- Turns at up to 3,000 rpm in a robot joint and joins motor, gear input, brake and encoder ring.
- Positions run from the gear end.
- 0 to 13 mm: wave generator, 24.5 mm bore with two flats 23 mm apart over the first 9.5 mm. It may run out by 0.02 mm at most, and pushes both ways along the axis.
- 13 to 20 and 52 to 59 mm: ball bearings, 25 mm bore.
- 22 to 50.5 mm: rotor hub, 28 mm bore, stopped at its front and glued on with 0.06 mm of play.
- 63 to 65.5 mm: brake disc, 24.5 mm bore, flats 23 mm apart.
- 74.2 mm: encoder ring's stop, with shims between; ring bore 24.41 mm H7, flats 23 mm apart.
- A 19.05 mm tube passes through and turns separately.
- Motor 2.4 N m, brake 2.5 N m.
- 6,000 needed a year.

Running true matters more here than strength: 2.5 N m causes only a few MPa even where the flats leave 1.5 mm of wall. The shaft is turned from 303 stainless bar, which cuts freely and needs no plating over its fits.

The 20 mm bore leaves almost 0.5 mm round the tube. Wave generator seat, both journals and encoder seat are ground in one holding, so the gear's seat runs out by no more than 0.01 mm from the journals. Journals and gear seat are 0.01 mm oversize for a light press. The wave generator is also set with retaining compound, as the press alone is too light to be trusted with its push along the axis. The encoder end is 24.44 mm, which always grips the ring's bore.

The diameters step down from the middle, so every piece slides on from its own end. A 30 mm collar stops the rotor hub, and 27.5 mm shoulders stop the bearings. Flats 23 mm apart at both ends drive gear, brake and ring, with no keys in so thin a wall.

The model, in build123d:

```python
"""Large motor shaft. Heights count from the joint's coupling face, so the shaft's gear end is at z = 28."""

from build123d import *

BOND = 0.06
PRESS = 0.01
LEAD_IN = 0.5
SCREW_HEAD = {2: (3.8, 1.5), 2.5: (4.5, 2), 3: (5.5, 2.5), 4: (7, 3), 8: (13, 6)}  # ISO 4762: head, key
SUNK_HEAD = {2.5: (5.6, 1.5), 3: (6.72, 2)}  # ISO 10642: head, key
PILOT_HEIGHT = 2
SEAM_SEAL = 2
WINDOW_SHIFT = 0.1
SPOT_DEPTH = 1
FLANGE_SCREW_SUNK = 0.2
RETAINER = 2
WAVE_SPRING, BEARING_LIP = 1.4, 1.1
BRAKE_FLANGE = 1.5
ENCODER_ROOM = 5
ENCODER_FACE = 3.6
READER_THICK = 1
SHIM = 1  # mean thickness of the shims between the shaft's end and the encoder ring; they are not drawn
TUBE_BEARING_WIDTH = 4
SHEET = 2
SPACER = 3


class Joint:
    """A joint unit's levels, from its coupling face (z = 0) toward its cap."""

    def __init__(s):
        s.branch_d = s.d - 1
        s.skirt = s.bore + 1
        s.flange_d, s.seal_seat = s.skirt - SEAM_SEAL, s.skirt + SEAM_SEAL
        s.flange_circle, s.flange_screws = (s.pilot + s.flange_d) / 2 - LEAD_IN, [a + 360 / s.count for a in (0, 180)]
        s.flange_countersink = SUNK_HEAD[s.keeper][0] + 2 * FLANGE_SCREW_SUNK
        s.holes = [(k + 0.5) * 360 / s.count for k in range(s.count)]
        s.spline_holes = [(k + 0.5) * 360 / s.spline_count for k in range(s.spline_count)]
        s.windows = [s.first_window + k * 360 / s.count for k in range(s.count)]
        s.pillars = [s.first_pillar + 120 * k for k in range(3)]
        s.z_roller = s.flange + s.brim
        s.z_heads = s.z_roller + s.roller_width
        s.z_keeper = s.flange + s.keeper_length + 0.5
        s.z_spline = s.z_heads + 1
        s.z_plate = s.z_spline + s.spline_width
        s.z_web = s.z_plate + s.plate
        s.z_spline_screw = s.z_web + PILOT_HEIGHT - s.screw - 0.3
        s.z_plate_screw = s.z_web + s.web - SPOT_DEPTH
        s.z_pocket = s.z_web + s.window_floor
        s.z_front_bearing = s.z_plate + s.bearing_setback
        s.z_retainer = s.z_front_bearing - RETAINER
        s.retainer_circle = s.bearing_d + 6.4
        s.z_stack = s.z_web + PILOT_HEIGHT + 1 + s.winding
        s.z_stack_end = s.z_stack + s.stack
        s.z_rotor, s.z_rotor_end = s.z_stack - 2, s.z_stack_end + 2
        s.z_bulkhead = s.z_stack_end + s.winding + 1.5
        s.z_rear_bearing = s.z_rotor_end + 1.5
        s.z_brake = s.z_rear_bearing + s.bearing_width + WAVE_SPRING + BEARING_LIP
        s.z_reader = s.z_brake + BRAKE_FLANGE + s.pillar
        s.z_encoder = s.z_reader - ENCODER_ROOM
        s.z_shaft_end = s.z_encoder - 2.8 - SHIM
        s.z_tube_step = s.z_encoder + 0.5 - SHIM
        s.z_rings = s.z_encoder + ENCODER_FACE
        s.z_tube_bearing = s.z_rings + 0.6
        s.z_tube_end = s.z_tube_bearing + TUBE_BEARING_WIDTH
        s.z_wire_plate = s.z_reader + READER_THICK
        s.z_board = s.z_wire_plate + SHEET + SPACER
        s.seat = s.journal - 0.5
        s.lead_radius = (s.stator + s.air_gap_d) / 4 - 0.3
        s.reader_d = s.pillar_circle + 8
        s.roller_d = s.brim_d + 2
        s.cable_way, s.tube_outside = s.tube_bore + 1, s.tube + s.tube_oversize
        s.window, s.window_circle = SCREW_HEAD[s.screw][0] + 1, s.circle - 2 * WINDOW_SHIFT


class Large(Joint):
    name = "Large"
    d, length, z_branch, branch = 116, 136, 73, 65
    cap_circle, cap_flat, cap_centre = 107, 101, 96
    seam_mark, branch_marks = 90, (0, 180)
    bore, web, sleeve, cap_boss = 110, 8, 91, 6.6
    circle, count, screw, screw_length, pilot, branch_flange = 102, 12, 4, 35, 90, 10  # coupling
    first_window, window_floor, rib, notch, motor_lead = 0, 2.5, 8.6, 17, 105
    plate_screw, plate_screw_length, plate_circle, plate_screws = 4, 16, 101, (15, 75, 105, 165, 195, 255, 285, 345)
    flange, tube, tube_oversize, tube_bore, keeper, keeper_length, flange_screw_length = 4, 19, 0.05, 15, 3, 20, 10
    tube_bearing, tube_journal, tube_bearing_d, tube_shim = "6703", 17, 23, 24
    v_ring, v_section, v_body, v_width = "VA-20", 4, 4.7, 6
    gear_size, teeth_d, brim, spline_d, spline_width, spline_circle, spline_count, spline_screw_length = 25, 63.5, 3, 85, 10, 77, 16, 20
    roller_bore, roller_circle, roller_width, roller, brim_d = 66, 88, 20, 3.2, 108
    plate, plate_d, register, bearing_setback = 7, 109, 88, 3
    stator, stack, winding, air_gap_d, rotor_bore, stator_rim, lead_hole = 85, 23, 5.5, 63, 51, 2.2, 8
    bearing, journal, bearing_d, bearing_width, inner_ring_d = "6805", 25, 37, 7, 28.8
    wave_strip, wave_free, wave_force = 0.5, 2.6, 60  # the rear bearing's wave spring
    shaft_bore, flats, shoulder, rotor_seat, hub_collar = 20, 23, 27.5, 28, 1.5
    brake_d, brake_torque, pillar, pillar_circle, first_pillar, encoder_d = 66, 2.5, 20, 74, 80, 48
    board_d, board_notch, riser, bundle = 98, 43, 49, 4.2
    motor_torque, gear_torques, rated, peak = 2.4, (87, 140, 204), 140, 200  # the gear: at 2000 rpm, lasting, peak


L = Large()
UP = (Align.CENTER, Align.CENTER, Align.MIN)


def section(*corners):
    """Half section of a round piece, from corners (diameter, z). A third figure chamfers the corner or, if negative, rounds it."""
    with BuildSketch(Plane.XZ) as sketch:
        with BuildLine():
            Polyline([(c[0] / 2, c[1]) for c in corners], close=True)
        make_face()
        for d, z, size in (c for c in corners if len(c) == 3):
            corner = sketch.vertices().sort_by_distance((d / 2, z, 0))[0]
            chamfer(corner, size) if size > 0 else fillet(corner, -size)
    return sketch.sketch


s = L
stock = 0

seat, stop, front, rear = s.rotor_seat - BOND, s.z_rotor - s.hub_collar, s.z_front_bearing + s.bearing_width, s.z_rear_bearing + s.bearing_width
journal, cam, end = s.journal + PRESS + stock, s.seat + PRESS + stock, s.seat - BOND + stock
with BuildPart() as part:
    revolve(section((s.shaft_bore, s.z_spline), (cam, s.z_spline, LEAD_IN), (cam, s.z_front_bearing), (journal, s.z_front_bearing + LEAD_IN), (journal, front), (s.shoulder, front),
                    (s.shoulder, stop - 1), (s.rotor_seat + 2, stop - 1), (s.rotor_seat + 2, stop), (seat, stop), (seat, s.z_rotor_end - LEAD_IN), (seat - 0.4, s.z_rotor_end),
                    *([(s.shoulder, s.z_rotor_end)] if seat - s.shoulder > 1 else []), (s.shoulder, s.z_rear_bearing), (journal, s.z_rear_bearing), (journal, rear - LEAD_IN), (end, rear),
                    (end, s.z_shaft_end, LEAD_IN + stock / 2), (s.shaft_bore, s.z_shaft_end)), Axis.Z)
    for z0, z1 in ((s.z_spline, s.z_plate), (s.z_brake, s.z_shaft_end)):  # flats that drive the wave generator, and the brake disc with the encoder ring
        with Locations(*[(0, side * (s.flats / 2 + 1), z0) for side in (1, -1)]):
            Box(s.seat, 2, z1 - z0, align=UP, mode=Mode.SUBTRACT)

result = part.part
```
